- Closes the top of a cable tube inside a boat's hull, and holds four cables in place while resin is poured round them.
- Tube: 65.9 mm outside, 63 mm bore. Its top is z = 0, its axis the datum.
- Three cables of 15 mm at (-12, -4), (-4, 12) and (12, 4); one of 14 mm at (4, -12).
- All resin goes in after the cap is on, and fills the cap to the brim.
- The cured resin carries the cables' pull, so the cap sees only handling loads.
- At most 15 mm may stand above the tube.
- Damp, salty air. 150 a year.

This is a locating jig that stays in the product. PVC is cheap, doesn't corrode and bonds well. I turn the body and mill the holes.

A spigot of 62.8 mm reaches 6 mm into the tube and centres the cap for bonding. The rim matches the tube at 66 mm and stands 8 mm high. The cap is hollow, 57 mm inside under a 4 mm roof, so that resin fills it and locks round the cables.

The cable holes are 0.3 mm over their jackets: close enough to hold position, loose enough to slide the cap down. The resin enters by a 6 mm hole in the middle, where the four cables leave room. Below the countersinks, a 2 mm web remains between it and the larger holes. All holes have a 0.5 mm countersink, which spares the jackets.

CAD program (CadQuery, mm):

```python
"""Cap. Holds the cables while they are potted through its middle hole."""

import cadquery as cq

LEAD_IN, EDGE = 0.5, 0.3
PLASTIC_SLIP = 0.2
TUBE_D = 66
CAP_H = 8
TUBE_ID = 63
CAP_SPIGOT = 6
CAP_ID = 57
CAP_ROOF = 4
FILL_D = 6
PHASE_D = 15
SENSOR_D = 14
CABLE_PLAY = 0.3
PHASE_AT, SENSOR_AT = ((-12, -4), (-4, 12), (12, 4)), (4, -12)

spigot, ceiling = TUBE_ID - PLASTIC_SLIP, CAP_H - CAP_ROOF

cap = (
    cq.Workplane("XZ")
    .polyline([
        (0, ceiling),
        (CAP_ID / 2, ceiling),
        (CAP_ID / 2, -CAP_SPIGOT),
        (spigot / 2 - LEAD_IN, -CAP_SPIGOT),
        (spigot / 2, -CAP_SPIGOT + LEAD_IN),
        (spigot / 2, 0),
        (TUBE_D / 2 - EDGE, 0),
        (TUBE_D / 2, EDGE),
        (TUBE_D / 2, CAP_H - LEAD_IN),
        (TUBE_D / 2 - LEAD_IN, CAP_H),
        (0, CAP_H),
    ])
    .close()
    .revolve(360, (0, 0, 0), (0, 1, 0))
    .faces(">Z")
    .workplane(origin=(0, 0, CAP_H))
)

for places, d in ((PHASE_AT, PHASE_D + CABLE_PLAY), ([SENSOR_AT], SENSOR_D + CABLE_PLAY), ([(0, 0)], FILL_D)):
    cap = cap.pushPoints(places).cskHole(d, d + 2 * LEAD_IN, 90)

result = cap
```
